- Job: carry two folding blades on a drone's motor.
- Datum: the motor's propeller face, on its axis; y toward one blade.
- Motor: a 24 mm pilot 6 mm high, and four M8 threads on a 49 mm circle at 45 degrees to y.
- Blade pins: steel, 14 mm, pressed in at y = ±52.5 from below; their heads are 20 mm across and 3.8 thick and must not touch the motor's side.
- Blades: roots 50 mm across and 14 thick, lying on washers 44 mm across and 1 thick on top of the part. A plate above the roots ties the pins' upper ends.
- Loads at 2,150 rpm: 10 kN outward and about 525 N of lift from each blade; 90 N·m of torque.
- Rain and grit; blades are swung by hand.
- 800 a year.

Each blade pulls 10 kN, and the two pulls must meet inside this part rather than in the motor's screws. So it is one solid bar from pin to pin, milled from 7075, 15 mm thick.

The ends are 50 mm round, like the blade roots, and support the whole washer. The middle is 66 mm wide, since four screws and the pilot hole take metal away there. Straight flanks join them. Across a pin, after hole and head recess, about 520 mm² remain: 19 MPa of plain tension. But the blades pull 8 mm above the bar's top, about 15 mm above its middle. If the plate above took nothing, the 10 kN would also bend the bar with about 150 N·m, and its top would carry about 140 MPa in all; 7075-T6 yields at some 460. The lift bends the bar as well, which a load test should confirm.

The M8 heads sink 8 mm into 14 mm counterbores, so the blades swing over them, and 7 mm of metal stay underneath. The pins' heads lie in recesses 21 mm across and 4 deep. Pin holes and pilot hole are reamed, because they set the rotor's balance.

The part in CadQuery (millimetres):

```python
"""Blade seat."""

import math
import cadquery as cq


def sin(degrees):
    return math.sin(math.radians(degrees))


def cos(degrees):
    return math.cos(math.radians(degrees))


def circle_of(radius, angles):
    return [(radius * cos(a), radius * sin(a)) for a in angles]


PILOT_D = 24
PROP_CIRCLE, PROP_ANGLES = 49, (45, 135, 225, 315)
PIVOT_Y, PIVOT_D, PIVOT_HEAD_D, PIVOT_HEAD_T = 52.5, 14, 20, 4
SEAT_T, SEAT_END_D, SEAT_MID_D, SEAT_SINK = 15, 50, 66, 8

PROP_SPOTS = circle_of(PROP_CIRCLE / 2, PROP_ANGLES)
PIVOTS = [(0, s * PIVOT_Y) for s in (1, -1)]

lean = math.degrees(math.asin((SEAT_MID_D - SEAT_END_D) / 2 / PIVOT_Y))
(mid_x, mid_y), (end_x, end_y) = [
    (d / 2 * cos(lean), y + d / 2 * sin(lean)) for d, y in ((SEAT_MID_D, 0), (SEAT_END_D, PIVOT_Y))
]
tip_y = PIVOT_Y + SEAT_END_D / 2

seat = (
    cq.Workplane("XY")
    .moveTo(mid_x, -mid_y)
    .threePointArc((SEAT_MID_D / 2, 0), (mid_x, mid_y))
    .lineTo(end_x, end_y)
    .threePointArc((0, tip_y), (-end_x, end_y))
    .lineTo(-mid_x, mid_y)
    .threePointArc((-SEAT_MID_D / 2, 0), (-mid_x, -mid_y))
    .lineTo(-end_x, -end_y)
    .threePointArc((0, -tip_y), (end_x, -end_y))
    .close()
    .extrude(SEAT_T)
)

seat = (
    seat.faces(">Z").workplane(origin=(0, 0, 0))
    .pushPoints(PROP_SPOTS).cboreHole(8.5, 14, SEAT_SINK)
    .faces(">Z").workplane(origin=(0, 0, 0))
    .pushPoints(PIVOTS).cskHole(PIVOT_D, PIVOT_D + 0.6, 90)
    .faces(">Z").workplane(origin=(0, 0, 0))
    .hole(PILOT_D)
    .faces("<Z").workplane(origin=(0, 0, 0))
    .pushPoints(PIVOTS).circle((PIVOT_HEAD_D + 1) / 2).cutBlind(-PIVOT_HEAD_T)
)

result = seat
```
